Under a 450 mm square box beam runs a flat rail for a robot's carriage. This part joins beam and rail along one side; six lie end to end.

Measured from the beam's centre line and underside:
- The beam's flat underside ends at 201 mm, where its corner starts to curve.
- The rail is 35 mm thick and comes in 1,156 mm lengths. It reaches from 145 to 275 mm, with its upper face 20 mm below the beam.
- M12 screws come up through the rail at 218 mm: eight at 144.5 mm pitch, and one 22 mm from each end. They reach 18 mm past the rail.
- Rollers run above the rail from 247 mm outward, and the carriage's catch plates, which hook over the rail, from 244 mm.
- A roller pulls the rail down with up to 24 kN at 262 mm.
- Rails must line up over all six lengths without shims, though welding warps the beam.
- The mill travels 1.5 m. 72 a year.

Welding comes first and accuracy after it. The pad is S355 flat bar, sawn to the rail's 1,156 mm, welded to the beam, and only then milled and tapped, so distortion is cut away. That length also fits the mill.

The finished seat is 20 mm thick. Along its inner edge a rib from 130 to 145 mm is left 5 mm higher; each rail is pushed against it, which lines up all six if the ribs are in line. The mill reaches one pad at a time, so the beam is moved on five times, and each time set to the same laser line before seat and rib are cut. The pad ends at 240 mm, 4 mm short of the catch plates and 7 mm short of the rollers.

The roller pries the rail about its inner edge: 24 kN × 117/73 = 38 kN at the screw line, which one M12 of class 12.9 can hold. The screws have 18 mm of thread in the pad, one and a half diameters, and stop short of the beam's curved corner.

The model, in CadQuery:

```python
"""Rail pad, drawn upside down: z = 0 lies on the beam's underside and z points down. y is the distance from the beam's centre line."""

import math
import cadquery as cq

PAD_T = 25
PAD_SEAT = 20
PAD_OUT = 240
RAIL_PAD_IN = 130
RAIL_IN = 145
RAIL_SCREW_X, RAIL_END_SCREW = 218, 22  # close to the rollers, and doubled at the joints
RACK_MODULE = 4
RACK_TEETH = 92
RACK_PITCH = math.pi * RACK_MODULE
RACK_LENGTH = RACK_TEETH * RACK_PITCH
RAIL_LENGTH = RACK_LENGTH
RAIL_SCREW_PITCH = RACK_LENGTH / 8


def screw_row(x, ends=()):
    """The screws of a rail or rack; x is their distance from the piece's own x axis."""
    count = round(RAIL_LENGTH / RAIL_SCREW_PITCH)
    return [(along, x) for along in [*((k + 0.5) * RAIL_SCREW_PITCH for k in range(count)), *ends]]


def rail_screws():
    return screw_row(RAIL_SCREW_X, (RAIL_END_SCREW, RAIL_LENGTH - RAIL_END_SCREW))


screws = rail_screws()

pad = (
    cq.Workplane("YZ")
    .polyline([
        (RAIL_PAD_IN, 0),
        (PAD_OUT, 0),
        (PAD_OUT, PAD_SEAT),
        (RAIL_IN, PAD_SEAT),
        (RAIL_IN, PAD_T),
        (RAIL_PAD_IN, PAD_T),
    ])
    .close()
    .extrude(RAIL_LENGTH)  # in lengths within the mill's travel
    .copyWorkplane(cq.Workplane("XY", origin=(0, 0, PAD_SEAT)))
    .pushPoints(screws)
    .hole(12)
)

result = pad
```
